Where a forklift's moving mast meets its 25 mm head plate, the joint needs stiffening on each side, 400 pieces a year; take the plate's underside, the rail's rear face and the mast's centreline as datums. A lift rod, 35 mm thick, pushes up with 16.7 kN at 50 mm behind the rail and 258 mm out, and chain sheaves pull down 16 kN at 14 mm behind. The sheaves' outer lug has its face 144 mm out, the rail's flange runs from 190 to 240, a fixed rail passes from 243 outward, and a 25 mm sheave shaft, its axis 89 mm below the plate, must slide in from the side.

Rod and sheaves don't act in line with the rail, so they twist its seam with the head: 16.7 x 50 - 16 x 14 = 610 N m a side. A seam on the plate's edge alone is a poor hinge for that. A block below it, 60 mm deep, turns the moment into a pair of forces of about 10 kN.

I saw it from 60 x 35 mm flat bar in S355, 86 mm long. It reaches from the lug's face at 144 mm to 230 mm out, which covers 40 mm of the rail's flange and leaves 13 mm to the fixed rail. One piece is thus welded to head, lug and rail.

The depth stops at 60 mm because the shaft has to pass beneath, with 16.5 mm to spare. The 35 mm thickness keeps the corner about 14 mm from the rod. It needs no holes and no machining.

The model, in OpenSCAD:

```openscad
// Head gusset. X runs forward, z up: the rail's rear face is at x = -158 and the head plate's underside at z = 2074.
// y = 0 is the block's own middle, which sits 187 mm out from the mast's centreline on either side.

$fn = 96;

mast_x = -88;
inner = [140, 50];
inner_y = 240;
inner_back = mast_x - inner[0] / 2;
head_z = [2074, 2099];
lug_y = [92, 138];
gusset_bar = [35, 60];
gusset_y = [lug_y[1] + 6, inner_y - 10];  // under the inner head, from the outer sheave lug across the upright's flange

function size(span) = abs(span[1] - span[0]);

module block(xs, ys, zs) {
    translate([xs[0], ys[0], zs[0]])
        cube([size(xs), size(ys), size(zs)]);
}

thickness = gusset_bar[0];
depth = gusset_bar[1];

block([inner_back - thickness, inner_back], [-size(gusset_y) / 2, size(gusset_y) / 2], [head_z[0] - depth, head_z[0]]);
```
